Hair wound up by a robot cleaner's main brush must be kept out of the gear case at the brush's end; 50,000 pieces are needed a year. Measured from the brush axis, the case's flat end wall holds a 15 mm bush flush with it, around a gear hub of 11.9 mm; a flange of 26 mm on the brush turns at 1,000 rpm with its face 1.8 mm from that wall, or up to 2.2 mm as the brush floats along its axis, and a removable cover closes the space 5.6 mm below the axis. To come out for cleaning, the brush shifts 6.6 mm along its axis, which leaves the end of its 6 mm drive square 0.6 mm from the wall, and then drops straight down.

The seal has to rub on a turning flange without braking it, and mustn't trap the brush. Felt does the first, but 2 mm of it is too thin: it fills the 1.8 mm gap, yet when the brush floats 0.4 mm away the flange stands 0.2 mm clear of it, and hair gets by. So the felt is 2.5 mm thick. It presses lightly, by 0.3 mm, even at the end of the brush's play, and wipes the flange.

A closed ring would catch the drive square, whose end is still within the felt's thickness when the brush drops. So the seal is an arch, open downward, with a 12 mm gap for the 6 mm square. The cover below shuts the open side, and the felt's feet end 0.3 mm above it.

The arch is 24 mm wide, within the 26 mm flange, and its inner edge clears the gear hub, by less than 0.1 mm a side, while covering most of the bush. It is die-cut from sheet and glued to the case's wall. Neither step holds 0.1 mm, but the hub ends flush with the wall, so felt that strays over it only rubs lightly. The glue must stay outside the 15 mm bush, or it could stick the hub.

The model, in FreeCAD:

```python
"""Felt seal. It wipes the brush's flange and keeps hair out of the gear case; the cover shuts its open side.
The origin lies on the brush axis, in the face of the case's wall; x points up, and z into the case."""

import FreeCAD as App
import Part
from FreeCAD import Vector

BELLY = 12.4  # top of the cover, above the floor
BRUSH_Z = 18  # brush axis, above the floor


def rounded(x, y, r, start, end):
    """A block from low up to x, and y to each side, with its two upper corners rounded."""
    block = Part.makeBox(x - low, 2 * y, end - start, Vector(low, -y, start))
    corners = [e for e in block.Edges
               if abs(e.CenterOfMass.x - x) < 0.01 and abs(e.CenterOfMass.z - (start + end) / 2) < 0.01]
    return block.makeFillet(r, corners)


low = BELLY - BRUSH_Z + 0.3
felt = rounded(12, 12, 10, -2.5, 0)  # still presses on the flange when that floats to 2.2 from the wall
felt = felt.cut(rounded(6, 6, 5, -2.5, 0))

result = felt.removeSplitter()
Part.show(result)
```
